- The body of a small gripper for a classroom robot; it carries the servo and both finger pivots.
- Datum: the centre line and the rear end of the mounting bar below it. The bar is 24 mm wide and 16 mm long.
- Mount: M4 bolts 8 mm ahead, 8 mm either side.
- A screw head behind the palm ends 3.8 mm ahead of the datum.
- Servo: body 22.4 × 12.5 mm, passed up from below just ahead of the bar; ears 2.5 mm thick, M2 × 10 screws 27.8 mm apart, 1.6 mm nuts. Its output lies 5.1 mm left of centre.
- Fingers: two steel pins, 2.01 mm where they are pressed in, 18 mm apart. The left one stands 16.5 mm from the servo's output.
- Objects up to 55 mm across rest against the front.
- Load: about 16 N sideways on a pin.
- Works to stay visible; indoors; 1,000 a year.

Everything here is a position in one plane, so the palm is a laser-cut plate of clear acrylic. At 5.5 mm thick it gives the pins a long seat: 16 / (2 × 5.5) is about 1.5 MPa. Ear, plate and nut together use 9.6 mm of the M2 × 10 screws.

The window for the servo is 22.8 × 12.7 mm and starts where the bar ends. That puts the servo's line 22.35 mm ahead. With 16.5 mm to the left pin, both pins come out at 38.4 mm.

The plate is 35 mm wide. It starts at 4 mm, 0.2 mm clear of the screw head, and ends at 47 mm. Its front is hollowed by 2 mm to a 30 mm radius, so that a 55 mm object centres itself.

The pin seats are reamed to 2.00 mm for a 0.01 mm press, since more would craze the acrylic, and are countersunk on top. Ear holes and seats are made in one jig, which keeps the gears' centre distance. The M4 holes form a single row, 5.9 mm from the servo's window. A second row 5 mm ahead would leave webs of only 0.8 mm between the rows and 0.9 mm to the window, which crack easily in 5.5 mm acrylic, right beside the mounting bolts, and no bolt needs it.

CAD program (OpenSCAD, mm):

```openscad
// Palm.

$fn = 96;

GRID = 8;
M4_HOLE = 4.2;
M2_HOLE = 2.1;
THICK = 5.5;
LEAD_IN = 0.3;  // chamfer at seats and shaft ends
BEAM_L = 16;
CASE_L = 22.4;
CASE_W = 12.5;
CASE_R = 0.8;
SHAFT_TO_END = 6.1;
CASE_MID = SHAFT_TO_END - CASE_L / 2;
EAR_PITCH = 27.8;
WINDOW = [CASE_L + 0.4, CASE_W + 0.2, CASE_R];  // in the plates that carry a servo: length, width, corner radius
PALM_W = 35;
PALM_Y = [4, 47];
PALM_REAR_R = 4;
PALM_FRONT_R = 8;
PALM_HOLLOW = [45, 30];  // deepest y and radius: the seat of the largest object
GRIP_MODULE = 0.6;
PINION_TEETH = 17;
SECTOR_TEETH = 38;
FINGER_TEETH = 30;
PIN_SEAT = 2;  // reamed in palm, bridge and lower fingers
GRIP_SERVO_Y = BEAM_L + WINDOW[1] / 2;
PIVOT_X = GRIP_MODULE * FINGER_TEETH / 2;
PINION_DX = PIVOT_X + CASE_MID;
PINION_DY = sqrt(pow(GRIP_MODULE * (PINION_TEETH + SECTOR_TEETH) / 2, 2) - pow(PINION_DX, 2));
PIVOT_Y = GRIP_SERVO_Y + PINION_DY;
PALM_HOLES = [for (i = [-1:1]) [i * GRID, BEAM_L / 2]];  // one row: a second would leave thin webs before the servo's window
PALM_EAR_HOLES = [for (side = [-1, 1]) [side * EAR_PITCH / 2, GRIP_SERVO_Y]];
PIVOTS = [[-PIVOT_X, PIVOT_Y], [PIVOT_X, PIVOT_Y]];

eps = 0.01;

module rounded_rectangle(length, width, r) {
    offset(r = r)
        square([length - 2 * r, width - 2 * r], center = true);
}

module outline() {
    difference() {
        hull()
            for (side = [-1, 1]) {
                translate([side * (PALM_W / 2 - PALM_REAR_R), PALM_Y[0] + PALM_REAR_R])
                    circle(r = PALM_REAR_R);
                translate([side * (PALM_W / 2 - PALM_FRONT_R), PALM_Y[1] - PALM_FRONT_R])
                    circle(r = PALM_FRONT_R);
            }
        translate([0, PALM_HOLLOW[0] + PALM_HOLLOW[1]])
            circle(r = PALM_HOLLOW[1], $fn = 360);
        translate([0, GRIP_SERVO_Y])
            rounded_rectangle(WINDOW[0], WINDOW[1], WINDOW[2]);
    }
}

module hole(d) {
    translate([0, 0, -eps])
        cylinder(h = THICK + 2 * eps, d = d);
}

module pin_seat() {
    hole(PIN_SEAT);
    translate([0, 0, THICK - LEAD_IN])
        cylinder(h = LEAD_IN + eps, r1 = PIN_SEAT / 2, r2 = PIN_SEAT / 2 + LEAD_IN + eps);
}

module palm() {
    difference() {
        linear_extrude(height = THICK)
            outline();
        for (p = PALM_HOLES)
            translate(p) hole(M4_HOLE);
        for (p = PALM_EAR_HOLES)
            translate(p) hole(M2_HOLE);
        for (p = PIVOTS)
            translate(p) pin_seat();
    }
}

palm();
```
